Two of these blocks hold the foot of a harvesting robot's mast in its frame, one on each side, and share a tipping moment of 55 N m when the stretched arm snags. Each fills the 33.5 mm between the mast's side and a frame rail 40 mm high; heights here count from the rail's underside. The mast has M5 threads, 7 mm deep, at 27 and 95 mm; in the same upright line a bolt comes through the rail at 10 mm, and a corner bracket on the rail offers an M5 hole at 70 mm. A cross member stands 20 mm behind that line, from 40 to 80 mm high, with T-slots for M5 nuts at 50 and 70 mm. The place is damp; the maker needs 40 a year.

A solid block reaches all three neighbours at once, so it is milled from 6061-T6 to 106 x 40 x 33.5 mm. The 33.5 mm is faced to size, because it sets the mast between the rails.

Two counterbored holes take the screws into the mast. Their heads sink 5.5 mm, so the lower one doesn't hold the block off the rail. On the rail's side are two M5 threads: 16 mm deep for the bolt through the rail and 8 mm for the bracket. The shallow one ends short of the cross holes.

Two 5.5 mm holes run through the 40 mm depth to the cross member. When the mast tips forward, the block pivots on that member's lower edge. The upper bolt, 30 mm higher, would then see 27.5 N m / 0.030 m = 920 N if it worked alone. Eight spare holes in the edges are for later fittings; seven stay free, as the cross member covers the rear one at 77 mm.

The part in CadQuery (millimetres):

```python
"""Foot block. Its x runs up from 2 mm above the rail's underside; the Z constants count from the floor, 100 mm below that underside."""

import cadquery as cq

CELL = 20
GUSSET_HOLE = 30
CROSS_Z = 160
FRAME_LOW = CROSS_Z - CELL
LOWER_X = 92.5
MAST_HALF = 39
FOOT_W, FOOT_D, FOOT_Z0, FOOT_H = LOWER_X - CELL - MAST_HALF, 40, 102, 106
FOOT_SIDE_Z, FOOT_TIE_Z, FOOT_SINK = (127, 195), CROSS_Z - 50, 5.5
FOOT_SPARE_X, FOOT_SPARE_Z = 66, (118, 133, 177, 193)
PITCH = {1.6: 0.35, 2.5: 0.45, 3: 0.5, 4: 0.7, 5: 0.8, 6: 1, 8: 1.25, 10: 1.5, 12: 1.75, 16: 2}
CLEAR = {1.6: 1.8, 2.5: 2.9, 3: 3.4, 4: 4.5, 5: 5.5, 6: 6.6, 8: 9, 10: 11}
CAP_HEAD = {1.6: (3, 1.5), 2.5: (4.5, 2), 3: (5.5, 2.5), 4: (7, 3), 5: (8.5, 4), 6: (10, 5), 8: (13, 6)}  # head, key
BOTH = (-1, 1)


def tapped(body, m, depth, points):
    """A blind thread, its core drilled three pitches deeper."""
    core = round(m - PITCH[m] + 0.01, 1)
    for d, deep in ((m, depth), (core, depth + 3 * PITCH[m])):
        body = body.faces(">Z").workplane(origin=(0, 0, FOOT_W)).pushPoints(points).hole(d, deep)
    return body


def make_foot_block():
    # lies on the mast's side, x up the mast
    block = (
        cq.Workplane("XY")
        .box(FOOT_H, FOOT_D, FOOT_W, centered=(False, True, False))
        .faces(">Z")
        .workplane(origin=(0, 0, FOOT_W))
        .pushPoints([(z - FOOT_Z0, 0) for z in FOOT_SIDE_Z])
        .cboreHole(CLEAR[5], CAP_HEAD[5][0] + 1, FOOT_SINK)
    )
    block = tapped(block, 5, 16, [(FOOT_TIE_Z - FOOT_Z0, 0)])
    block = tapped(block, 5, 8, [(FRAME_LOW + GUSSET_HOLE - FOOT_Z0, 0)])
    cross = (
        cq.Workplane("XZ")
        .pushPoints([(CROSS_Z + s * 10 - FOOT_Z0, FOOT_W / 2) for s in BOTH])
        .circle(CLEAR[5] / 2)
        .extrude(FOOT_D / 2, both=True)
    )
    # spare mounting holes
    spare = (
        cq.Workplane("XZ", origin=(0, -FOOT_D / 2, 0))
        .pushPoints([(z - FOOT_Z0, FOOT_SPARE_X - MAST_HALF) for z in FOOT_SPARE_Z])
        .circle(5 / 2)
        .extrude(-10)
    )
    return block.cut(cross).cut(spare).cut(spare.mirror("XZ"))


result = make_foot_block()
```
